Air enters our server power supply through its rear end, and we need a guard there that passes 4.7 l/s with little loss and keeps fingers and loose parts out. Take x from the case's left face, y from its front, z from its underside, in mm; the rear edge is y 185.

The cover's right wall has its inner face at x 67.2 and holds the guard with two 4 mm rivets at y 180.3, z 15.7 and 31.2. On the left the guard stands against the cover's lip, inner face x 1.7. One M3 screw comes through from outside at y 180.3, z 33.1 and must find its thread in the guard. The cover's underside is at z 38.2, with a 0.8 bend radius in its corners. A circuit board runs out underneath, its top at z 5.6, and must not be touched. Yearly need: 300,000.

A flat face with a flange at each end does the job. It is galvanised steel, 0.8 thick, from a progressive die.

The face carries 10 x 5 square vents of 4.8 mm at 5.8 pitch. Square holes leave straight webs, here 1.0 wide, just over the sheet's thickness, so that they pierce cleanly. The open area is about 50 x 22.8 = 1,140 mm², and 4.7 l/s passes at 4.1 m/s.

The flanges reach 9 mm forward along the side walls. The right one has two plain holes for the rivets. The left one has a drawn collar with an M3 thread, because 0.8 mm of sheet alone holds less than two turns.

The guard runs from z 7 to 37.3. That leaves 1.4 above the board and keeps the top edge out of the cover's bends.

The model, in FreeCAD:

```python
"""Grille. Air inlet at the rear; the board passes under it."""

import FreeCAD as App
import Part
from FreeCAD import Vector

WIDTH, LENGTH, HEIGHT = 68, 185, 39
T, R = 0.8, 0.8  # sheet and inside bend radius
BEND = T + R
GAP = 0.1  # between nested walls
SCREW_Z = 33.1
REAR_Y, REAR_RIVET_ZS = 180.3, (15.7, 31.2)
M3 = 3
COLLAR_H = 1
RIVET_HOLE = 4.1
GRILLE_Z, GRILLE_LEG = (7, HEIGHT - BEND - GAP), 9
VENT, VENT_R, VENT_PITCH, VENTS = 4.8, 0.5, 5.8, (10, 5)

X = Vector(1, 0, 0)

REAR_RIVETS = [(REAR_Y, z) for z in REAR_RIVET_ZS]
GRILLE_COLLAR = Vector(3 * T + GAP, REAR_Y, SCREW_Z)

left, right = 2 * T + GAP + T / 2, WIDTH - T - T / 2
middle = (left + right) / 2
height = GRILLE_Z[1] - GRILLE_Z[0]
front = LENGTH - GRILLE_LEG

vent = Part.makeBox(VENT, T, VENT, Vector(-VENT / 2, -T, -VENT / 2))
vent = vent.makeFillet(VENT_R, [e for e in vent.Edges if e.BoundBox.YLength > T / 2])
vents = [
    vent.translated(
        Vector(
            middle + (i - (VENTS[0] - 1) / 2) * VENT_PITCH,
            LENGTH,
            sum(GRILLE_Z) / 2 + (j - (VENTS[1] - 1) / 2) * VENT_PITCH,
        )
    )
    for i in range(VENTS[0])
    for j in range(VENTS[1])
]


def block(width, depth, radius):
    """Block from the front of the grille, its upright rear edges rounded."""
    box = Part.makeBox(
        width, depth, height, Vector(middle - width / 2, front, GRILLE_Z[0])
    )
    edges = [
        e
        for e in box.Edges
        if e.BoundBox.ZLength > height / 2 and e.CenterOfMass.y > front + depth / 2
    ]
    return box.makeFillet(radius, edges)


# Sheet folded into a U, open to the front
inside = block(right - left - T, GRILLE_LEG - T, R)
grille = block(right - left + T, GRILLE_LEG, BEND).cut(inside)
corners = [
    e
    for e in grille.Edges
    if e.CenterOfMass.y < front + 0.01 and e.BoundBox.ZLength < 0.01
]
grille = grille.makeFillet(1, corners)
grille = grille.cut(vents)
grille = grille.cut(
    [
        Part.makeCylinder(RIVET_HOLE / 2, 2 * T, Vector(WIDTH - 2 * T, y, z), X)
        for y, z in REAR_RIVETS
    ]
)

# Tapped M3 collar drawn out of the sheet
depth = max(T, COLLAR_H)
hole = Part.makeCylinder(M3 / 2, 2 * depth, GRILLE_COLLAR - X * depth, X)
collar = Part.makeCylinder((M3 + T) / 2, COLLAR_H, GRILLE_COLLAR, X).cut(hole)
result = grille.cut(hole).fuse(collar)
Part.show(result)
```
